Halfway up the infeed end of a guarded robot cell, a single 5 mm plastic pane needs support across its middle. The support spans the 1,020 mm between two steel corner posts, its centreline 1,310 mm above the floor and its outer face flush with theirs. From the middle of the span, the pane's M6 screws lie at 140 and 420 mm to either side; a button station with a stop button, mounted through the pane, has two M5 screws at 200 and 360 mm toward the front. Someone may lean on the middle with 450 N. The room is dry, and 30 are built a year.

The rail only has to back up the pane, so I keep it shallow: rectangular S235 tube, 75 mm high, 25 mm deep, with a 3 mm wall. It is sawn to 1,020 mm and welded between the posts.

Treated as a simply supported beam, 450 N in the middle gives 115 N m. Over a section modulus of 4,460 mm³ that is 26 MPa, with less than 1 mm of bend. The welded ends make it stiffer still.

A 3 mm wall is thin for screws that are removed in service, so they go into rivet nuts. The outer face has four 9 mm holes for M6 nuts and two 7 mm holes for M5. The nuts are up to 14 mm long, and the far wall lies 22 mm behind the face, so they fit. All the holes sit on the centreline, and the tube is drilled before it is welded and painted.

CAD program (build123d, mm):

```python
"""Infeed rail. The origin is the middle of the tube; +z points to the cell's front, +y up and -x outward, to the pane."""

from math import acos, sin, tan
from build123d import *

UP = (0, 0, 1)
RIGHT = (1, 0, 0)
RIVET_NUT = {5: (7, 12), 6: (9, 14)}  # hole and length; tubes with walls of 3 take their screws in these


def grid(xs, ys, zs):
    return [(x, y, z) for x in xs for y in ys for z in zs]


def both(size):
    return (-size, size)


def row(pitch, count):
    """Places at an even pitch about the middle."""
    return [pitch * (k - (count - 1) / 2) for k in range(count)]


DEPTH = 1220
POST = 100
SIDE_SPAN = DEPTH - 2 * POST
MID_RAIL_W = 25
MID_RAIL_H = 75
MID_RAIL_WALL = 3
MID_RAIL_R = 5
STATION_Y, STATION_SCREW = 330, 80
INFEED_RAIL_SCREWS = row(280, 4)


def at(point, way=UP):
    return Plane(point, z_dir=way).location


def outline(corners, plane=Plane.XY):
    """A face through corners (x, y) or (x, y, radius)."""
    edges, ends = [], []
    for before, corner, after in zip(corners[-1:] + corners[:-1], corners, corners[1:] + corners[:1]):
        p, radius = Vector(*corner[:2]), corner[2] if len(corner) > 2 else 0
        a, b = (Vector(*before[:2]) - p).normalized(), (Vector(*after[:2]) - p).normalized()
        half = acos(max(-1, min(1, a.dot(b)))) / 2
        ends.append((p + a * radius / tan(half), p + b * radius / tan(half)) if radius else (p, p))
        if radius:
            edges.append(Edge.make_three_point_arc(ends[-1][0], p + (a + b).normalized() * (radius / sin(half) - radius), ends[-1][1]))
    edges += [Edge.make_line(p[1], q[0]) for p, q in zip(ends, ends[1:] + ends[:1]) if (p[1] - q[0]).length > 1e-6]
    return plane * Face(Wire(edges))


def rectangle(x0, x1, y0, y1, radius=0):
    return [(x0, y0, radius), (x1, y0, radius), (x1, y1, radius), (x0, y1, radius)]


def slab(corners, z0, z1, mode=Mode.ADD, plane=Plane.XY):
    """Extrudes an outline between two heights over its plane."""
    extrude(outline(corners, plane.offset(z0)), z1 - z0, dir=plane.z_dir, mode=mode)


def block(x0, x1, y0, y1, z0, z1, radius=0, mode=Mode.ADD):
    slab(rectangle(min(x0, x1), max(x0, x1), min(y0, y1), max(y0, y1), radius), z0, z1, mode)


def pegs(d, length, points, way=UP, mode=Mode.ADD):
    with Locations(*[at(p, way) for p in points]):
        Cylinder(d / 2, length, align=(Align.CENTER, Align.CENTER, Align.MIN), mode=mode)


def holes(d, depth, points, way=UP):
    pegs(d, depth, points, way, Mode.SUBTRACT)


def box_tube(w, h, wall, radius, length):
    """Hollow section along z, about its middle."""
    block(-w / 2, w / 2, -h / 2, h / 2, -length / 2, length / 2, radius)
    block(wall - w / 2, w / 2 - wall, wall - h / 2, h / 2 - wall, -length / 2, length / 2, max(radius - wall, 0), Mode.SUBTRACT)


with BuildPart() as part:
    box_tube(MID_RAIL_W, MID_RAIL_H, MID_RAIL_WALL, MID_RAIL_R, SIDE_SPAN)
    holes(RIVET_NUT[5][0], MID_RAIL_WALL, [(-MID_RAIL_W / 2, 0, DEPTH / 2 - STATION_Y + z) for z in both(STATION_SCREW)], RIGHT)
    holes(RIVET_NUT[6][0], MID_RAIL_WALL, grid([-MID_RAIL_W / 2], [0], INFEED_RAIL_SCREWS), RIGHT)

result = part.part
```
